End wall of the drum-shaped cover over a robot arm's shoulder drive. Two a year, one on each side of the arm.

- Datum: shoulder axis; first figure to the rear, second up, in mm.
- It closes a printed plastic shell, 71 mm deep. The shell's outline is a band round four circles: radius 4 at (-51, -85.4) and (64, -85.4), radius 56 at (12, 2), radius 50 at (-43, 0).
- Eight M4 screws run through wall and shell into the arm's side plate, at (-74, 31), (-87, 0), (-72, -40), (-51.5, -80), (5, -83.5), (62, -80), (62, -36) and (62, 8).
- The motor's driver board, 84 mm across, sits behind it on the axis and must come out without removing the shell.
- A round cap, 110 mm across, covers that opening; it has three M3 screws on a 100 mm circle, one of them straight up.
- Rain, dust, knocks.

Long screws clamp a plastic shell here, and their heads would sink into a plastic end wall. A flat aluminium plate spreads the clamping along the shell's rim. I laser-cut it from 5052-H32 sheet to the shell's own outline.

The opening is 88 mm, which passes the 84 mm board with 2 mm all round and leaves the 110 mm cap an 11 mm land to lie on.

The cap's screws set the thickness. They are threaded straight into the plate, and 3.04 mm gives M3 six turns, so no loose nuts are needed behind it.

The eight M4 holes are 4.5 mm, plain and without countersinks. The plate therefore has no front or back, and the same piece turned over fits the other side of the arm. The small holes are drilled in a jig after cutting, and the edges are tumbled.

CAD program (build123d, mm):

```python
"""Drum plate."""

from math import acos, cos, degrees, radians, sin
from build123d import *

def sind(angle):
    return sin(radians(angle))


def cosd(angle):
    return cos(radians(angle))


def polar(radius, angle, centre=(0, 0)):
    return (centre[0] + radius * cosd(angle), centre[1] + radius * sind(angle))


def bolt_circle(count, diameter, start=0):
    return [polar(diameter / 2, start + 360 * k / count) for k in range(count)]


PLATE_3 = 3.04
PLATE_10 = 9.53
CLEAR = {2: 2.4, 3: 3.4, 4: 4.5, 5: 5.5, 6: 6.6, 8: 9.0, 10: 10.5}
CENTRE = [(0, 0)]
TUBE = 19.05
FRAME_LOW = 388
DECK_Z = FRAME_LOW + TUBE
SHOULDER_Z = 542
SEAT_Z = -26
OUTPUT_SPACER = 10
BASE_FACE = DECK_Z - SEAT_Z
TABLE_Z = BASE_FACE + OUTPUT_SPACER
DRUM_LOW = TABLE_Z + PLATE_10 - SHOULDER_Z
DRUM_TOP = 58
DRUM_REAR = 68
DRUM_FOOT = -53
DRUM_NOSE = (-43, 0)
DRUM_SCREWS, DRUM_CAP_SCREWS = [(-74, 31), (-87, 0), (-72, -40), (-51.5, -80), (5, -83.5), (62, -80), (62, -36), (62, 8)], bolt_circle(3, 100, 90)


def pierced(spots, diameter):
    """Round holes in the sketch at hand."""
    with Locations(*spots):
        Circle(diameter / 2, mode=Mode.SUBTRACT)


def belted(*wheels):
    """The outline of a band round the wheels (x, y, radius), counter-clockwise."""
    runs = []
    for (ax, ay, ar), (bx, by, br) in zip(wheels, wheels[1:] + wheels[:1]):
        way = Vector(bx - ax, by - ay)
        out = way.normalized().rotate(Axis.Z, -degrees(acos((ar - br) / way.length)))
        runs.append((Vector(ax, ay) + out * ar, Vector(bx, by) + out * br))
    with BuildSketch() as shape:
        with BuildLine():
            for (start, end), (onward, _) in zip(runs, runs[1:] + runs[:1]):
                Line(start, end)
                TangentArc(end, onward, tangent=end - start)
        make_face()
    return shape.sketch


def drum_outline(inset=0):
    """The drum seen along the shoulder axis: x to the rear, y up."""
    return belted((DRUM_FOOT + 2, DRUM_LOW + 4, 4 - inset), (DRUM_REAR - 4, DRUM_LOW + 4, 4 - inset), (DRUM_REAR - 56, DRUM_TOP - 56, 56 - inset),
                  (*DRUM_NOSE, 50 - inset))


with BuildPart() as plate:
    with BuildSketch():
        add(drum_outline())
        pierced(CENTRE, 88)
        pierced(DRUM_SCREWS, CLEAR[4])
        pierced(DRUM_CAP_SCREWS, 3)
    extrude(amount=PLATE_3)

result = plate.part
```
